We need a wall to close each end of a small rover's frame and hold its two sides square. Front and rear have the same interfaces, so four are needed a year.

Take the outer face, at mid-width and mid-height, as datum. The side walls stand 96 mm apart inside. Their tabs leave a clear height of 56 mm, and vertical M3 screws come through them from above and below, 5.5 mm behind the outer face and 29 mm to each side of the middle. The floor plate begins 10.2 mm behind the outer face.

At the front, a USB plug with a grip of 10.6 × 7 mm passes through, centred 11.5 mm below mid-height and 1 mm off the middle. Its cable comes back in higher up. The wall slides in after the sides and floor are joined, when its nuts would be hard to hold. Loads are light: handling only.

One shape for both ends halves the drawings and spares. It is a PETG channel, filament-printed on its outer face with the flanges up, so it needs no support.

The channel is 95.6 mm wide, with 0.2 mm of play at each side, and 56 mm high, so the screws clamp the tabs without bending them. The flanges reach 10 mm in and stop just short of the floor. Their outer edges have a 0.4 mm chamfer to start the wall between the tabs.

All four lock nuts must be in place before the wall goes in. Each sits in a printed slot inside a flange, loaded from the open side; cheeks keep it from turning and lips keep it at its flange. Nothing bars the open side, and the slot is 0.2 mm wider than the nut, so a dab of grease must hold each nut until its screw is in.

Two slots of 74 × 12 mm lie 11 mm above and below the middle. The lower one passes the USB grip with 2 mm to spare below and 3 mm above, and the upper one takes the cable back in. Four 3 mm holes near the corners are spare.

The model, in CadQuery:

```python
"""End wall. Channel with two slots, the same at front and rear. Outer face on x = 0, flanges toward +x."""

import math
import cadquery as cq

M3_CLEAR = 3.4
PLAY = 0.2  # on each side
LEAD_IN = 0.4
TRAP_FLATS, TRAP_W, TRAP_H, TRAP_MOUTH = 5.7, 10, 5.2, 2.2  # an M3 lock nut slides into this slot, with 0.2 to spare across its flats
TRAP_LIP_Z, TRAP_LIP, TRAP_SHOULDER = 3.8, 1, 2
BODY_W = 100
BODY_H = 60
WALL = 2
TAB_L = 10
SPARE_HOLE_D = 3
TAB_SCREW_X, TAB_SCREW_Y = 5.5, 29
END_W, END_H = BODY_W - 2 * (WALL + PLAY), BODY_H - 2 * WALL
SLOT_W, SLOT_H, SLOT_PITCH, SLOT_R = 74, 12, 22, 1
END_HOLE_PITCH_Y, END_HOLE_PITCH_Z = 70, 43


def nut_way(flats):
    """Plan of a slot that is open toward +y and ends in a nut's corner."""
    x, corner = flats / 2, flats / math.sqrt(3)
    return [(-x, TRAP_W), (-x, -corner / 2), (0, -corner), (x, -corner / 2), (x, TRAP_W)]


def nut_trap(back):
    """A lock nut slides in from +y and stands on z = 0: the cheeks keep it from turning, the lips from falling or being pushed out by its screw."""
    slot, throat = nut_way(TRAP_FLATS), nut_way(TRAP_FLATS - 2 * TRAP_LIP)
    x = TRAP_FLATS / 2
    mouth = [
        (-x, TRAP_MOUTH - LEAD_IN),
        (x, TRAP_MOUTH - LEAD_IN),
        (x + LEAD_IN, TRAP_MOUTH),
        (-x - LEAD_IN, TRAP_MOUTH),
    ]
    lips = (
        cq.Workplane("XY", origin=(0, 0, TRAP_LIP_Z))
        .polyline(slot).close()
        .workplane(offset=TRAP_LIP)
        .polyline(throat).close()
        .loft(ruled=True)
    )
    return (
        cq.Workplane("XY")
        .box(TRAP_W, back + TRAP_MOUTH, TRAP_H, centered=(True, False, False))
        .translate((0, -back, 0))
        .edges("|Y and >Z").chamfer(TRAP_SHOULDER)
        .cut(cq.Workplane("XY").polyline(slot).close().extrude(TRAP_LIP_Z))
        .cut(cq.Workplane("XY").polyline(mouth).close().extrude(TRAP_LIP_Z))
        .cut(lips)
        .cut(cq.Workplane("XY").polyline(throat).close().extrude(TRAP_H))
    )


trap = nut_trap(TAB_SCREW_X - WALL).rotate((0, 0, 0), (0, 0, 1), -90)

end = (
    cq.Workplane("XY")
    .box(TAB_L, END_W, END_H, centered=(False, True, True))
    .edges("|Y and >X").chamfer(LEAD_IN)
    .cut(
        cq.Workplane("XY", origin=(WALL, 0, 0))
        .box(TAB_L, END_W, END_H - 2 * WALL, centered=(False, True, True))
    )
)

slots = (
    cq.Workplane("YZ")
    .rarray(1, SLOT_PITCH, 1, 2)
    .rect(SLOT_W, SLOT_H)
    .extrude(WALL)
    .edges("|X").fillet(SLOT_R)
)
spare_holes = (
    cq.Workplane("YZ")
    .rarray(END_HOLE_PITCH_Y, END_HOLE_PITCH_Z, 2, 2)
    .circle(SPARE_HOLE_D / 2)
    .extrude(WALL)
)
screw_holes = (
    cq.Workplane("XY")
    .pushPoints([(TAB_SCREW_X, -TAB_SCREW_Y), (TAB_SCREW_X, TAB_SCREW_Y)])
    .circle(M3_CLEAR / 2)
    .extrude(END_H, both=True)
)
end = end.cut(slots).cut(spare_holes).cut(screw_holes)

# traps for the nuts, inside both flanges
for y in (-TAB_SCREW_Y, TAB_SCREW_Y):
    placed = trap.translate((TAB_SCREW_X, y, WALL - END_H / 2))
    end = end.union(placed).union(placed.mirror("XY"))

result = end
```
